A lathe chuck needs one positive key in the spindle's face, to index it and to back up its screws if they slip. The key sits in a round seat, 16.0 mm in diameter and 6 mm deep, centred 52.4 mm from the spindle's axis, with an M6 thread reaching 10 mm below the seat's floor. It enters the chuck's pocket at a diameter of 15.9 mm and may stand at most 6 mm above the face. In the worst case it alone carries 161 Nm, which is 3.1 kN sideways. It meets coolant and repeated chuck changes; 500 a year.

A plain round plug does the job, turned from C45 bar and hardened against wear from chuck changes. It is 15.9 in diameter along its whole 11 mm: 6 in the seat, with 0.1 play, and 5 above the face.

One M6 screw down the middle holds it. The 11 mm counterbore is 6.5 deep, so the 6 mm high head sits 0.5 below the top and cannot touch the chuck. That counterbore passes the level of the spindle's face, so the sheared section there is a ring of 15.9 over 11, or 104 mm². It sees 3,100 / 104 = 30 MPa. The 4.5 mm left under the head lets a 12 mm screw reach 7.5 mm into the thread.

A 1 mm chamfer on the outer end leads the chuck's pocket on.

The part in FreeCAD (millimetres):

```python
"""Drive button. z = 0 is the spindle's face and z points into the spindle, so the outer end lies at z = -5."""

import FreeCAD as App
import Part
from FreeCAD import Vector

CLEAR = {4: 4.5, 5: 5.5, 6: 6.6, 10: 11}
COUNTERBORE = {6: 11, 10: 18}
BUTTON_D = 15.9
BUTTON_H = 5
BUTTON_SEAT = 6
BUTTON_SINK = 6.5

bottom = Vector(0, 0, -BUTTON_H)
button = Part.makeCylinder(BUTTON_D / 2, BUTTON_H + BUTTON_SEAT, bottom)
for z, size in ((-BUTTON_H, 1), (BUTTON_SEAT, 0.5)):
    rim = [e for e in button.Edges if abs(e.CenterOfMass.z - z) < 0.01]
    button = button.makeChamfer(size, rim)

# The screw's clearance hole, and the counterbore for its head from the outer end
hole = Part.makeCylinder(CLEAR[6] / 2, BUTTON_H + BUTTON_SEAT + 2, bottom - Vector(0, 0, 1))
counterbore = Part.makeCylinder(COUNTERBORE[6] / 2, BUTTON_SINK + 1, bottom - Vector(0, 0, 1))

result = button.cut(counterbore).cut(hole).removeSplitter()
Part.show(result)
```
